- Job: pass a spring's push to a rolling diaphragm, which keeps the oil in an underwater box slightly above sea pressure.
- Diaphragm: made for a 126 mm bore and a 114 mm piston. In the normal position its fold hangs 35 mm down the piston's side.
- Spring: 86 mm outside, 6 mm wire. It pushes along the axis from below, and must stay centred.
- In that position the spring's upper end stands 10 mm under the diaphragm.
- Load: 0.4 bar over a mean diameter of 120 mm, about 450 N.
- Motion: slow strokes along the bore, guided only by diaphragm and spring.
- Sea water on the spring's side; the diaphragm keeps the oil off.
- Ten a year.

The piston has to give the diaphragm a smooth wall and the spring a centred seat, so it is a cup, open downwards.

- The outside is 114 mm, as the diaphragm asks. That leaves 6 mm all round in the bore for the fold.
- The skirt is 60 mm long, so the 35 mm fold lies on a full wall, with 25 mm more for it to roll along.
- The 90 mm bore leaves the spring 2 mm a side: it stays centred and does not rub.
- The crown is 10 mm thick, which puts the spring's end where the brief has it. 450 N is little for that thickness.

Acetal does not corrode in sea water, and its turned surface is kind to the rubber. At ten a year it is turned from bar in two chuckings. The skirt's open end is chamfered by 1 mm inside and out, so the spring enters easily. The crown's rim, over which the diaphragm bends, has no chamfer and must be broken by hand.

CAD program (CadQuery, mm):

```python
"""Compensator piston."""

import cadquery as cq

COMPENSATOR = (150, 126, 220)

piston = (
    cq.Workplane("XY")
    .circle((COMPENSATOR[1] - 12) / 2)
    .extrude(60)
    .faces("<Z")
    .workplane()
    .hole(90, 50)
    .faces("<Z")
    .edges()
    .chamfer(1)
)

result = piston
```
